Design the fixed axle on which a track idler turns. Measure from the idler's mid-plane.

- Two 6204 bearings (20 bore, 14 wide) have their inner faces at 32 mm on each side.
- Outboard of each, a 22 mm long seal collar is pressed on the same 20 mm diameter, ending at 68 mm.
- Fork plates stand at 69 mm, with a 1 mm shim washer between. An M10 bolt through each plate holds the axle.
- The wheel's bore between the bearings is 40 mm and must be filled with oil after assembly, with both seals already in place.

The peak load is 7 kN across the axle, shared by both ends. The idler works under water in grit. Eighty are needed a year.

With the seals shut, the only way in for oil is through the axle itself. One end therefore has a 6 mm way drilled behind its thread, meeting a 5 mm cross hole 20 mm from the middle, between the bearings. The axle bolt then closes it.

The piece is round throughout, so it is turned, from stainless 304. The middle is 26 mm, and its shoulders at ±32 mm locate both bearings. The seats are 20.01 mm for a light press. Overall length is 135.8 mm, 0.1 short of the collars at each end, so that the shims bear on the collars.

Each end carries 3.5 kN, about 30 mm from the bearing's centre: 105 N m. The 20 mm section with its 6 mm hole sees about 135 MPa, under 304's yield of 205. Both ends are tapped M10, 19 mm deep.

CAD program (build123d, mm):

```python
"""Idler axle."""

from build123d import *

SIDES = (1, -1)
PITCH = {3: 0.5, 5: 0.8, 6: 1, 8: 1.25, 10: 1.5, 12: 1.75}
B6204 = (20, 47, 14)
SNUG = 0.006
AXLE_THREAD = (10, 19)
BEAM_W = 136
WHEEL_COLLAR = 22
AXLE_D = 26
OIL_WAY = 6
OIL_WAY_Z = 20
FORK_INSIDE = BEAM_W / 2 + 1
AXLE_SHIM = (10.5, 50, 1)
IDLER_SPAN = FORK_INSIDE - AXLE_SHIM[2]
TOP = (Align.CENTER, Align.CENTER, Align.MAX)
X = Vector(1, 0, 0)
Z = Vector(0, 0, 1)


def frame(origin, z_dir, x_dir=None):
    return (Plane(origin, x_dir, z_dir) if x_dir else Plane(origin, z_dir=z_dir)).location


def outline(points, plane=Plane.XY):
    """A closed outline; a third number rounds that corner."""
    with BuildSketch(plane) as sketch:
        Polygon(*[p[:2] for p in points], align=None)
        for x, y, *radius in points:
            if radius and radius[0]:
                fillet(sketch.vertices().sort_by_distance((x, y, 0))[0], radius[0])
    face = sketch.sketch.face()
    return face if face.normal_at().dot(plane.z_dir) > 0 else -face


def half_section(points):
    """Radius and height round a turned piece; a third number chamfers that corner."""
    corners = []
    for before, here, after in zip(points[-1:] + points[:-1], points, points[1:] + points[:1]):
        corner = Vector(here[:2])
        ways = [(Vector(p[:2]) - corner).normalized() * here[2] for p in (before, after)] if len(here) > 2 else [Vector()]
        corners += [tuple(corner + way)[:2] for way in ways]
    return outline(corners, Plane.XZ)


def drilled(d, depth):
    Cylinder(d / 2, depth, align=TOP, mode=Mode.SUBTRACT)


def tapped(d, depth):
    """A blind thread, with the core drilled three pitches further."""
    drilled(d, depth)
    drilled(round(d - PITCH[d], 1), depth + 3 * PITCH[d])


def wheel_seat(span): return span - WHEEL_COLLAR - B6204[2]


span = IDLER_SPAN

r, end, seat = B6204[0] / 2 + SNUG, span - 0.1, wheel_seat(span)
with BuildPart() as piece:
    revolve(half_section([(0, -end), (r, -end, 1), (r, -seat), (AXLE_D / 2, -seat), (AXLE_D / 2, seat), (r, seat), (r, end, 1), (0, end)]))
    with Locations([frame((0, 0, s * end), s * Z) for s in SIDES]):
        tapped(*AXLE_THREAD)
    with Locations((0, 0, end)):
        drilled(OIL_WAY, end - OIL_WAY_Z + OIL_WAY)
    with Locations(frame((AXLE_D / 2, 0, OIL_WAY_Z), X)):
        drilled(OIL_WAY - 1, AXLE_D / 2)

result = piece.part
```
